Close the open end of a gearbox's worm barrel and hold the worm's bearing in place. The barrel's face is 43.5 mm across and carries a 0.5 mm gasket; measured inward from the gasket's outer side, the bearing's outer ring (28 mm outside, in a 28 mm bore) ends at 4 mm, with a 0.3 mm shim ring of 20 mm bore on it. The 12 mm shaft turns and stands 0.5 mm proud of the bearing. Four M3 bolts on a 26 mm square pass through, with 6 mm sealing washers under their heads. The worm pushes outward with about 490 N in work and 1.2 kN in a stall. Dust and splashes must stay out, to IP54; 1,500 are needed a year.

Everything here is round except four holes, so the cover is turned from 6061-T6 bar and drilled. A casting die would save nothing on a plain disc.

The disc is 43.5 mm across, flush with the barrel, and 3 mm thick. Its spigot, 27.96 mm across and 3.7 mm long, centres it in the bearing bore and ends exactly on the 0.3 mm shim, so a different shim sets the worm's end play without touching the cover.

A recess 23 mm across and 1.85 mm deep keeps the spigot off the turning inner ring and the shaft's end. The remaining rim presses only on the outer ring's side: 1.2 kN on about 155 mm² is 8 MPa. The holes are 3.4 mm, leaving the location to the spigot.

The model, in CadQuery:

```python
"""Worm cover."""

import cadquery as cq

GASKET_T = 0.5
FIT = 0.04  # play of a spigot, off the shaft
SHIM_T = 0.3  # picked from 0.1 to 0.5 to set a shaft's end play
LEAD_IN = 0.5
CLEARANCE = {3: 3.4, 5: 5.5}
WORM_SHOULDER = 16  # both bearings stand this far from the mesh
FAR_BEARING = (12, 28, 8, 17.1)  # 6001
WORM_BARREL_D, WORM_BARREL_HALF = 43.5, 27.5
TIE_PITCH = 26  # square of the four bolts through cover, barrel and adapter
WORM_FACE = WORM_BARREL_HALF + GASKET_T
COVER_T, COVER_EDGE, COVER_ROOM_D = 3, 0.3, 23

spigot = WORM_FACE - (WORM_SHOULDER + FAR_BEARING[2] + SHIM_T)
seat = FAR_BEARING[1] - FIT

cover = (
    cq.Workplane("XY")
    .circle(WORM_BARREL_D / 2)
    .extrude(COVER_T)
    .faces(">Z")
    .edges()
    .chamfer(COVER_EDGE)
    .faces("<Z")
    .workplane()
    .circle(seat / 2)
    .extrude(spigot)
    .faces("<Z")
    .edges()
    .chamfer(LEAD_IN)
    .faces("<Z")
    .workplane()
    .hole(COVER_ROOM_D, spigot / 2)
    .faces(">Z")
    .workplane()
    .rarray(TIE_PITCH, TIE_PITCH, 2, 2)
    .hole(CLEARANCE[3])
)

result = cover
```
